Welding guns of up to 90 kg bolt to this part, which bridges the two legs of an aluminium bracket on a robot's wrist. From the tool's axis the machined tops of the legs reach from -90 to -62 and from 80 to 110 in x, and from -82 to 82 in y. The gun needs six M10 threads on a 92 circle, a 50 H7 bore and an 8 H7 pin hole at x = 60, and must be located from the legs. Underneath, a clamp for the hose conduit hangs on two M6 screws at x = -41 and 61, y = 58. The wrist can put 2,000 N m into the joint at most, and the yearly need is 400.

The plate spans 142 mm between the legs, so bending sets its thickness. The tool's axis lies 62 from one leg and 80 from the other, so of a moment of 2,000 N m the longer side takes 80/142, or 1,127, beside the bore, where 114 mm of width remain. At 16 thick that is 232 MPa. At 12 it would be 412, above the yield of S355.

I laser-cut it from 19.05 plate, 200 by 164, and mill the gun's side down to 16, so that face is flat. Bore, threads and pin hole are then machined from there.

Six M8 screws, three to a leg, hold it with their heads sunk 9, below the gun's face. In the worse direction the outer ones take about 8 kN each. Two 8 mm dowels, set diagonally, locate it on the legs. The M6 holes for the clamp are blind, so they don't break the gun's face. The plate is powder coated, with the face, the underside where it lies on the bracket, the screws' seats and every hole masked. Powder would close the dowel holes, and in the joint or under the heads it would creep and let the M8 screws slacken.

CAD program (OpenSCAD, mm):

```openscad
// Tool end plate.

$fn = 96;

DOWEL_FIT = 0.03;  // a dowel's holes are reamed so much over
DRILL_POINT = 140;

CLAMP_HOLES = [[0, 51], [0, -51]];
CLAMP_Y = 58;

TOOL_SPOTS_D = 92;
TOOL_BORE = 50;
TOOL_PIN = [60, 0];
TOOL_LEGS = [-92, -60, 78, 112];
TOOL_HALF = 84;
END_T = 16;
END_CLAMP_X = 10;
END_SUNK = 9;
LEG_MIDDLES = [(TOOL_LEGS[0] + TOOL_LEGS[1]) / 2, (TOOL_LEGS[2] + TOOL_LEGS[3]) / 2];
END_DOWELS = [[LEG_MIDDLES[0], -31], [LEG_MIDDLES[1], 31]];

CORNER = 8;
LEAD = 1;
eps = 0.01;

// A rounded rectangle between two corners.
module rectangle(u0, u1, v0, v1, r) {
    translate([u0 + r, v0 + r])
        offset(r = r)
            square([u1 - u0 - 2 * r, v1 - v0 - 2 * r]);
}

// A drilled hole, down from z = 0, with the drill's point below its depth.
module drilled(d, deep) {
    tip = d / 2 / tan(DRILL_POINT / 2);
    rotate_extrude()
        polygon([[0, -deep - tip], [d / 2, -deep], [d / 2, 2], [0, 2]]);
}

// A wider round hole at the mouth, down from z = 0.
module mouth(d, deep) {
    translate([0, 0, -deep])
        cylinder(d = d, h = deep + 2);
}

// The tool's bore, with a lead at the top.
module bore() {
    r = TOOL_BORE / 2;
    rotate_extrude()
        polygon([[0, -1], [r, -1], [r, END_T - LEAD], [r + LEAD, END_T],
                 [r + LEAD, END_T + 1], [0, END_T + 1]]);
}

difference() {
    linear_extrude(END_T)
        rectangle(TOOL_LEGS[0] + 2, TOOL_LEGS[3] - 2, 2 - TOOL_HALF, TOOL_HALF - 2, CORNER);

    bore();

    // M10 threads for the tool
    for (k = [0:5])
        rotate([0, 0, 60 * k])
            translate([TOOL_SPOTS_D / 2, 0, -1])
                cylinder(d = 10, h = END_T + 2);

    translate([TOOL_PIN[0], TOOL_PIN[1], END_T])
        drilled(8, 10);

    // sunk M8 socket screws into the legs
    for (x = LEG_MIDDLES, y = [-62, 0, 62])
        translate([x, y, END_T]) {
            drilled(9, END_T + 1);
            mouth(15, END_SUNK);
        }

    for (pin = END_DOWELS)
        translate([pin[0], pin[1], END_T])
            drilled(8 + DOWEL_FIT, END_T + 2);

    // M6 threads for the clamp, from the underside
    translate([END_CLAMP_X, CLAMP_Y, 0])
        rotate([0, 0, 90])
            rotate([180, 0, 0])
                for (s = CLAMP_HOLES)
                    translate(s) {
                        drilled(5, 10);
                        mouth(6, 8);
                    }
}
```
